Top of a robot cell's plinth, under arm pedestal and control cabinet. Datum: the arm's vertical axis, x rearward.

- Outline: x −850 to 615, where a rear deck is welded on flush; y ±375. Rails support it, and are welded to it, at |y| 295 to 375 and at |x| 160 to 240.
- Pedestal: eight M12 at (±130, ±38) and (±130, ±112); tilting moment 900 N m in any direction.
- Lifting eyes: M12 at x −735 and 480, y ±225.
- Cabinet: M8 at x −750, −515 and −280, y ±158. Backplate: M8 at x −680, −480 and −280, y 30.
- M6: docking frame (380, 0) and (570, 0); earth (−630, −110).
- From above, a spanner reaches M16 nuts at x −790 and 535, and a 10 mm key castor stems at x −680 and 425, all at y ±225.
- Cable bush for a 30 mm hole at (−290, −90).
- The cell isn't anchored, so weight here is welcome.
- 200 a year.

Everything above bolts down from the top, and the frame below blocks most spanners, so the plate itself has to hold the threads. At 12 mm thick an M12 gets one diameter of engagement. The pedestal's worst screw pulls about 900 × 0.247 / 0.202 = 1.1 kN, which is light work for it. The same thickness gives 1,465 × 750 × 12 mm of S235, about 103 kg, low down where an unanchored cell needs it.

The outline and larger holes are laser-cut in one setting, then the threads are drilled and tapped: twelve M12, nine M8 and three M6. Holes of 36 mm let a socket down to the levelling nuts, and 16 mm holes pass the key for the castors. Those eight mouths and both outer rims are broken by 0.4 mm, because hands and tools meet them. The plate stays flat, with no folds, so that it lies on all the rails.

CAD program (CadQuery, mm):

```python
"""Deck."""

import cadquery as cq

EDGE_BREAK = 0.4  # on the cut edges of sheet and plate that a hand meets
DECK_T = 12
FRONT, PLINTH_W = -850, 750
WING_X = 615
FOOT_PLATES_X = (-735, 480)
LEVELLER_AT, CASTOR_AT, ACCESS_D = (-55, 225), (55, 225), 36
CASTOR_ACCESS = 16
LEVELLERS, CASTORS = ([(x + way * at[0], side * at[1]) for x, way in zip(FOOT_PLATES_X, (1, -1)) for side in (-1, 1)] for at in (LEVELLER_AT, CASTOR_AT))
EYE_HOLES = [(x, side * LEVELLER_AT[1]) for x in FOOT_PLATES_X for side in (-1, 1)]  # M12, for lifting eyes
DECK_HOLE = 30
DECK_HOLE_AT = (-290, -90)
DECK_EARTH_AT = (-630, -110)
DOCK_X = 475
DOCK_L = 220
DOCK_TUBE = 30
DOCK_SCREWS = [(DOCK_X + side * (DOCK_L - DOCK_TUBE) / 2, 0) for side in (-1, 1)]
COLUMN_SCREWS = [(x * 130, y) for x in (-1, 1) for y in (-112, -38, 38, 112)]
SHEET = 2
CABINET_W = 350
HALF = CABINET_W / 2
SILL = (1100, 30, 5)
SILL_SCREWS_X = (-750, -515, -280)
SILL_SCREWS = [(x, side * (HALF - SHEET - SILL[1] / 2)) for x in SILL_SCREWS_X for side in (-1, 1)]
BACK_SCREWS = [(x, 30) for x in (-680, -480, -280)]

DECK_THREADS = {12: COLUMN_SCREWS + EYE_HOLES, 8: SILL_SCREWS + BACK_SCREWS, 6: [*DOCK_SCREWS, DECK_EARTH_AT]}

part = (
    cq.Workplane("XY", origin=((WING_X + FRONT) / 2, 0, 0))
    .box(WING_X - FRONT, PLINTH_W, DECK_T, centered=(True, True, False))
    .edges("|Z")
    .fillet(2)
    .faces("|Z")
    .edges()
    .chamfer(EDGE_BREAK)
)

part = (
    part.faces(">Z")
    .workplane(origin=(0, 0, 0))
    .pushPoints(LEVELLERS)
    .cskHole(ACCESS_D, ACCESS_D + 2 * EDGE_BREAK, 90)
    .pushPoints(CASTORS)
    .cskHole(CASTOR_ACCESS, CASTOR_ACCESS + 2 * EDGE_BREAK, 90)
    .pushPoints([DECK_HOLE_AT])
    .hole(DECK_HOLE)
)
for d, points in DECK_THREADS.items():
    part = part.pushPoints(points).hole(d)

result = part
```
